This is the lower half of a robot's neck. Datum: the pan axis at the nod axis's height; x across, +y rearward, z up.

- Two 25 × 37 × 7 bearings carry it, at z = -52 to -59 and -62 to -69. A hub fits the last 5 mm, down to -74, with three 2.2 mm screws at radius 9.2. Leads need a 13 mm way.
- Nod shaft at y = -24, in 8 × 16 × 5 bearings from x = ±27 outwards.
- Cover joint at z = 0, 2.9 mm screws at (±32, -39) and (±32, 20).
- Gearbox 16 × 24 × 12: back at x = -25.3, shaft at y = 10, foot at z = -8; M2 screws at y = 10 ± 4.5, z = -4.5.
- The head's opening, 57.4 wide, sweeps radii 43 in front and 58 behind the nod axis. The deck's dish is at z = -50.
- Bars on the head, at x = ±43 and y = -46.6, must stop at z = -9.2 with 58 N each.

Hand load: 50 N at z = 52. Yearly: 30,000.

Spindle, bearing saddles and motor cradle must stay true to one another, so I mould them as one piece. The spindle decides the material. Its wall is about 2 mm, and 50 N acting 104 mm above the upper bearing's top gives 5.2 N m, or 7 MPa. Strength is no problem, but the head would visibly sway on a soft plastic; hence PA6-GF30.

Six tapered crush ribs grip each bearing's bore, so the spindle needs no machining. A flat near its tip keys the hub.

The barrel follows the head's sweep, with radii of 40 mm in front and 57 mm behind. It fills the opening and still clears its edges. Splitting the neck at the nod axis lets the finished shaft and motor be laid in from above. Slots open to the rim let the motor's screws draw it against the side wall.

A 3 mm thick crossbar reaches out under the head's bars. Its arms are 8.8 mm high and see about 17 MPa.

CAD program (CadQuery, mm):

```python
"""Neck housing. The barrel under the head, with the hollow pan spindle, the lower bearing saddles and the tilt motor's cradle.

Here z counts from the table: the nod (tilt) axis, the brief's z = 0, lies at z = 236.
"""

import cadquery as cq
from math import cos, radians, sin, tan

WALL = 2.4
INNER_WALL = 2.0
RIB = 1.4
DRAFT = 1.0
GAP = 0.2  # between mouldings that show
BIG_PILOT = 2.3
BIG_BOSS = 5.8
SMALL_PILOT = 1.7
SMALL_BOSS = 4.4
TILT_STOP = 12.5
TILT_Y, TILT_Z = -24, 236
LEAN = 10
POST_X = 43
POST_BAR = 16
FRONT_ARC, BACK_ARC = (40, -36, -3), (57, 33, 78)  # the barrel about the tilt axis: radius, and degrees from straight down
NECK_HALF, NECK_ENDS, NECK_DEPTH = 28, (-49, 32.2), 50
COVER_TOP = 252  # inside
COVER_SCREWS = [(x, y) for x in (-32, 32) for y in (-39, 20)]
STOP_Y, STOP_BEAMS = -46.6, {1: 27, -1: 18}  # the tilt stops: how far they reach above and below the axis
CABLE_BORE = 13
PAN_BEARING, TILT_BEARING = (25, 37, 7), (8, 16, 5)  # 6805 and 688
SHOULDER_X = 27
MODULE = 0.8
WHEEL_TEETH = 68
PINION_TEETH = 17
CENTRES = MODULE * (WHEEL_TEETH + PINION_TEETH) / 2
WORM_BOX, WORM_DROP, WORM_FACE = (16, 24, 12), 8, -13.3  # N20 worm gearbox; its shaft above its foot; x of its face
WORM_HOLES = [(-4.5, -4.5), (4.5, -4.5)]
WHEEL_SCREWS = [(9.2 * cos(radians(a)), 9.2 * sin(radians(a))) for a in (30, 150, 270)]
SPINDLE, SPINDLE_TIP, SPINDLE_FLAT, COLLAR = 24.8, 24.35, 11.4, 28.4
END_FLOAT = 0.15
CRUSH_RIBS = 6
RIB_TAPER = 0.06
SPINDLE_CRUSH = 0.12
GLASS_FILLED = 0.2  # more in the pilot holes of the neck
SPINDLE_TOP = 184
HUB_TOP = 167
WHEEL_TOP = 162


def turned(profile):
    """A profile of (radius, z), turned about the z axis."""
    return cq.Workplane("XZ").polyline(profile).close().revolve(360, (0, 0, 0), (0, 1, 0))


def bosses(places, d, tip, root, draft=DRAFT):
    """Drafted studs, d across at the tip."""
    stud = turned([(0, tip), (d / 2, tip), (d / 2 + abs(root - tip) * tan(radians(draft)), root), (0, root)]).val()
    return cq.Workplane().pushPoints(places).eachpoint(lambda loc: stud.moved(loc))


def pilots(places, d, mouth, floor):
    """Drafted pilot holes for thread-forming screws, with a lead-in."""
    way, end = (1 if floor > mouth else -1), d / 2 - abs(floor - mouth) * tan(radians(0.6))
    pilot = turned([(0, mouth), (d / 2 + 0.3, mouth), (d / 2, mouth + 0.4 * way), (end, floor), (0, floor)]).val()
    return cq.Workplane().pushPoints(places).eachpoint(lambda loc: pilot.moved(loc))


def block(x, y, tip, root, draft=DRAFT):
    """A drafted rib or lug that spans x and y at its tip."""
    grow = abs(root - tip) * tan(radians(draft))
    (x0, x1), (y0, y1) = x, y
    return (
        cq.Workplane(origin=((x0 + x1) / 2, (y0 + y1) / 2, tip))
        .rect(x1 - x0, y1 - y0)
        .workplane(offset=root - tip)
        .rect(x1 - x0 + 2 * grow, y1 - y0 + 2 * grow)
        .loft(ruled=True)
    )


def crush_ribs(crest, side, mouth, floor):
    """Round ribs along a bearing's seat, each with a lead-in; they stand outside (1) or inside (-1) the mean diameter of their crests."""
    lead_in = mouth + (1.2 if floor > mouth else -1.2)
    rib = turned([(0, mouth), (0.5, mouth), (1 - RIB_TAPER / 2, lead_in), (1 + RIB_TAPER / 2, floor), (0, floor)]).val()
    return (
        cq.Workplane()
        .polarArray(crest / 2 + side, 360 * 0.25 / CRUSH_RIBS, 360, CRUSH_RIBS)
        .eachpoint(lambda loc: rib.moved(loc))
    )


def about(middle, width):
    return middle - width / 2, middle + width / 2


def neck_skin(inset=0):
    """The neck housing's barrel, or the room so far inside it."""
    front, back = (
        [
            (TILT_Y + (r - inset) * sin(radians(a)), TILT_Z - (r - inset) * cos(radians(a)))
            for a in (a0, (a0 + a1) / 2, a1)
        ]
        for r, a0, a1 in (FRONT_ARC, BACK_ARC)
    )
    front[0] = (front[0][0] + 0.4 * inset, front[0][1] - 0.25 * inset)
    back[0] = (back[0][0] + 0.35 * inset, back[0][1] + 0.2 * inset)
    return (
        cq.Workplane("YZ")
        .moveTo(*front[0])
        .threePointArc(front[1], front[2])
        .lineTo(*back[0])
        .threePointArc(back[1], back[2])
        .lineTo(NECK_ENDS[1] - inset, TILT_Z)
        .lineTo(NECK_ENDS[0] + inset, TILT_Z)
        .close()
        .extrude(NECK_HALF + 1, both=True)
        .intersect(block(about(0, 2 * (NECK_HALF - inset)), (-70, 50), TILT_Z, TILT_Z - NECK_DEPTH, -DRAFT))
    )


def bearing_saddles():
    """Both sides' lower housings for the tilt bearings, and the room in them."""
    _, outside, width = TILT_BEARING
    inner, outer = NECK_HALF - WALL, SHOULDER_X + width
    r = outside / 2 + WALL
    housings = (
        cq.Workplane("XY", origin=(0, TILT_Y, TILT_Z))
        .polyline([(inner + 1, 0), (inner + 1, -r), (outer + 1.6, -r), (outer + 1.8, 0)])
        .close()
        .revolve(180, (0, 0, 0), (1, 0, 0))
        .mirror("YZ", union=True)
    )
    seat = (
        cq.Workplane("YZ", origin=(SHOULDER_X - END_FLOAT, TILT_Y, TILT_Z))
        .circle(outside / 2)
        .extrude(width + 2 * END_FLOAT)
    )
    rooms = (
        cq.Workplane("YZ", origin=(inner - 2, TILT_Y, TILT_Z))
        .circle(outside / 2 - 1)
        .extrude(outer - inner + 5)
        .union(seat)
        .mirror("YZ", union=True)
    )
    return housings, rooms


def cover_ears():
    return (
        cq.Workplane(origin=(0, 0, TILT_Z))
        .pushPoints([(x - 1.5 * x / abs(x), y) for x, y in COVER_SCREWS])
        .rect(10, 7)
        .extrude(-WALL)
        .edges("|Z")
        .fillet(3)
        .cut(cq.Workplane(origin=(0, 0, TILT_Z)).box(2 * NECK_HALF - WALL, 100, 4 * WALL))
    )


def spindle_bore():
    r, collar = SPINDLE_TIP / 2 - INNER_WALL, COLLAR / 2 - 2.7
    floor, step = WHEEL_TOP + WALL, SPINDLE_TOP + WALL
    return turned([(0, floor), (r, floor), (r + 0.3, step), (collar, step), (collar + 0.5, TILT_Z - WORM_DROP), (0, TILT_Z - WORM_DROP)])


def worm_room():
    """What housing and cover leave free for the tilt motor's gearbox."""
    foot = TILT_Z - WORM_DROP
    return cq.Workplane(origin=(WORM_FACE - WORM_BOX[2], TILT_Y + CENTRES, foot)).box(
        WORM_BOX[2] + GAP, WORM_BOX[0] + GAP, COVER_TOP + GAP - foot, centered=(False, True, False)
    )


def worm_slots():
    """Open to the housing's rim, for the two screws that draw the gearbox against its side wall."""
    return [block((-NECK_HALF - 1, 1 - NECK_HALF + WALL), about(TILT_Y + CENTRES + y, 2.2), TILT_Z + z - 1.1, TILT_Z) for y, z in WORM_HOLES]


def stop_reliefs(way):
    """The room for the head's bars under the upper stop (1) or over the lower one (-1)."""
    angle = radians(LEAN + way * TILT_STOP)
    stop = cq.Plane((0, TILT_Y, TILT_Z), (1, 0, 0), (0, way * sin(angle), way * cos(angle)))
    corners = [(NECK_HALF + GAP, 0), (60, 0), (60, 30), (NECK_HALF + 13, 30)]
    return (
        cq.Workplane("XZ", origin=(0, STOP_Y - 2.5, 0))
        .polyline([(x, TILT_Z + way * z) for x, z in corners])
        .close()
        .extrude(-5)
        .intersect(cq.Workplane(stop).workplane(offset=POST_BAR / 2 + GAP).rect(150, 100).extrude(-40))
        .mirror("YZ", union=True)
    )


def stop_beam(way):
    return block(about(0, 2 * POST_X + 7), about(STOP_Y, 3), TILT_Z + way * STOP_BEAMS[way], TILT_Z, 0.6).cut(stop_reliefs(way))


def spindle_flat():
    return cq.Workplane(origin=(0, SPINDLE_FLAT, WHEEL_TOP)).box(
        SPINDLE, SPINDLE - SPINDLE_FLAT, HUB_TOP - WHEEL_TOP, centered=(True, False, False)
    )


housings, rooms = bearing_saddles()
tip, motor_y, worm_back = SPINDLE_TIP / 2, TILT_Y + CENTRES, WORM_FACE - WORM_BOX[2]

neck = (
    neck_skin()
    .union(stop_beam(-1))
    .union(bosses([(0, 0)], COLLAR, SPINDLE_TOP, TILT_Z - 38))
    .union(housings)
    .union(cover_ears())
    .union(bosses(COVER_SCREWS, BIG_BOSS, TILT_Z - 10, TILT_Z - WALL))
    .union(turned([(0, WHEEL_TOP), (tip - 0.4, WHEEL_TOP), (tip, WHEEL_TOP + 0.6), (SPINDLE / 2, SPINDLE_TOP), (0, SPINDLE_TOP)]))
    .union(crush_ribs(PAN_BEARING[0] + SPINDLE_CRUSH, -1, HUB_TOP, SPINDLE_TOP))
    .cut(spindle_flat())
    .cut(neck_skin(WALL))
)

cradle = [block(about(WORM_FACE - WORM_BOX[2] / 2, RIB), (motor_y - 11, 40), TILT_Z, TILT_Z - NECK_DEPTH, 0.6)]
cradle += [block((-NECK_HALF, WORM_FACE + 1.8), about(motor_y + y, RIB), TILT_Z, TILT_Z - NECK_DEPTH, 0.6) for y in (-5.5, 5.5)]
cradle += [block((-NECK_HALF, worm_back + 0.3), about(motor_y, WORM_BOX[0] - 1), TILT_Z, TILT_Z - NECK_DEPTH, 0.6)]
for rib in cradle:
    neck = neck.union(rib.intersect(neck_skin(WALL / 2)))

neck = neck.cut(worm_room()).cut(spindle_bore()).cut(rooms)
for slot in worm_slots():
    neck = neck.cut(slot)

neck = (
    neck.union(bosses(WHEEL_SCREWS, SMALL_BOSS, WHEEL_TOP + 10, WHEEL_TOP + 1))
    .cut(pilots([(0, 0)], CABLE_BORE, WHEEL_TOP + WALL, WHEEL_TOP))
    .cut(pilots(WHEEL_SCREWS, SMALL_PILOT + GLASS_FILLED, WHEEL_TOP, WHEEL_TOP + 8.4))
    .cut(pilots(COVER_SCREWS, BIG_PILOT + GLASS_FILLED, TILT_Z, TILT_Z - 8.4))
)

result = neck
```
